- Rain seal across a robot's body, under one end of its lift-off hatch.
- It sits on a flat, level ledge. The hatch overlaps the ledge by 13 mm at one end of the robot and by 16 mm at the other; the same seal should serve both.
- With the hatch closed, its flat underside stands 3.5 mm above the ledge.
- The hatch's sides slope at 50° to the ground. At ledge height their inner faces are 290.2 mm apart, and they draw together upward.
- The corners between the hatch's top and sides must be closed too, to IP54.
- The hatch is clamped by hand knobs, and opened for every battery change.
- 120 a year.

Hand knobs can't press hard, so the seal is soft foam. A strip 5 mm high is squeezed to 3.5 mm, by 30%. It is 10 mm wide, which fits under the smaller overlap of 13 mm.

The corners decide the shape. A strip with square ends would touch the sloping sides at one edge only and leave a wedge open. The ends are therefore cut at the sides' own 50°: measured to sharp corners, the strip is 294 mm long at the ledge and 286 mm at its top. The corners are rounded by 1 mm, which leaves it 292 mm long overall. Measured square to the slope, each end is 1.5 mm too long, the same as the squeeze in height, so the closing hatch presses the foam into its corners from both directions.

Cut from foam sheet, it needs no mould. It is bonded to the ledge, so it stays in place when the hatch comes off.

The part in FreeCAD (millimetres):

```python
"""Ledge gasket."""

import math
import FreeCAD as App
import Part
from FreeCAD import Vector

LID_Z = 362
HATCH_Z = 406
LID_Y = 180
LID_T = 2
SLOPE = 50
LEDGE_DROP = 3.5
LEDGE_GASKET = (10, 5)


def sin(degrees):
    return math.sin(math.radians(degrees))


def tan(degrees):
    return math.tan(math.radians(degrees))


def mirrored(half):
    """A closed outline from its half on +y."""
    return [(x, -y) for x, y in half[::-1]] + list(half)


def plate(outline, t, radius=0):
    points = [Vector(x, y, 0) for x, y in outline]
    shape = Part.Face(Part.makePolygon(points + points[:1])).extrude(Vector(0, 0, t))
    if radius:
        corners = [e for e in shape.Edges if e.BoundBox.ZLength > t / 2]
        shape = shape.makeFillet(radius, corners)
    return shape


def slope_y(z, depth=0):
    return LID_Y - (z - LID_Z) / tan(SLOPE) - depth / sin(SLOPE)


LEDGE_Z = HATCH_Z - LID_T - LEDGE_DROP


def make_ledge_gasket():
    """Foam strip; its ends are cut on the slope, so that the hatch squeezes it right into its corners.
    It is drawn on its side: x points up from the ledge, y across the robot and z along it."""
    width, height = LEDGE_GASKET
    return plate(mirrored([(z, slope_y(LEDGE_Z + z, LEDGE_DROP + LID_T - height)) for z in (height, 0)]), width, 1)


result = make_ledge_gasket()
Part.show(result)
```
